Six upright plates, each 3 mm thick, make up the contact carrier of a circuit breaker, and a bar across their rear ends must tie them together and set their places. Their inner faces stand 13, 37.5 and 56.5 mm to each side of the middle; the inner pair takes the drive link's push, an estimated 1.6 kN in a fault, square to the carrier's length, and the outer pair holds the pivots. The link turns on a pin 14.5 mm above the bar's mid-height, its end reaches 9.5 mm from the pin's axis, and it must swing clear over the bar. One bar goes into each of 1,500 poles a year.

I let the bar itself act as the gauge for the plates. It is 17 mm wide in the middle and steps down by 1 mm at 13, 37.5 and 56.5 mm, to 16, 15 and 14 mm. Each plate slides on from its end, passes the narrower steps and stops at its own shoulder, where it is welded. All steps are on one edge; the other stays straight. The bar is 119 mm long and ends flush with the outer plates.

A thickness of 8 mm leaves 14.5 − 4 − 9.5 = 1 mm under the link. If the outer plates carried the whole push, each side would bend the bar with 800 N over 43.5 mm: 800 × 43.5 / (16 × 8² / 6) = 204 MPa, below the yield of S355.

The outline is flat, so it is laser-cut from 8 mm plate in one operation, with no milling of the shoulders. Zinc plating follows after the carrier is welded.

The part in build123d (millimetres):

```python
"""Crossbar."""

from build123d import *

PLATE_T = 3
ARM_X, CAGE_X, LUG_X = 56.5, 37.5, 13
CROSSBAR_W = 17
CROSSBAR_T = 8
SHOULDER = 1
CARRIER_W = 2 * (ARM_X + PLATE_T)
width = CROSSBAR_W
thickness = CROSSBAR_T
shoulders = (LUG_X, CAGE_X, ARM_X)

with BuildPart() as part:
    with BuildSketch():
        for steps, x in enumerate((*shoulders, CARRIER_W / 2)):
            Rectangle(2 * x, width - steps * SHOULDER, align=(Align.CENTER, Align.MAX))
    extrude(amount=thickness / 2, both=True)

result = part.part
```
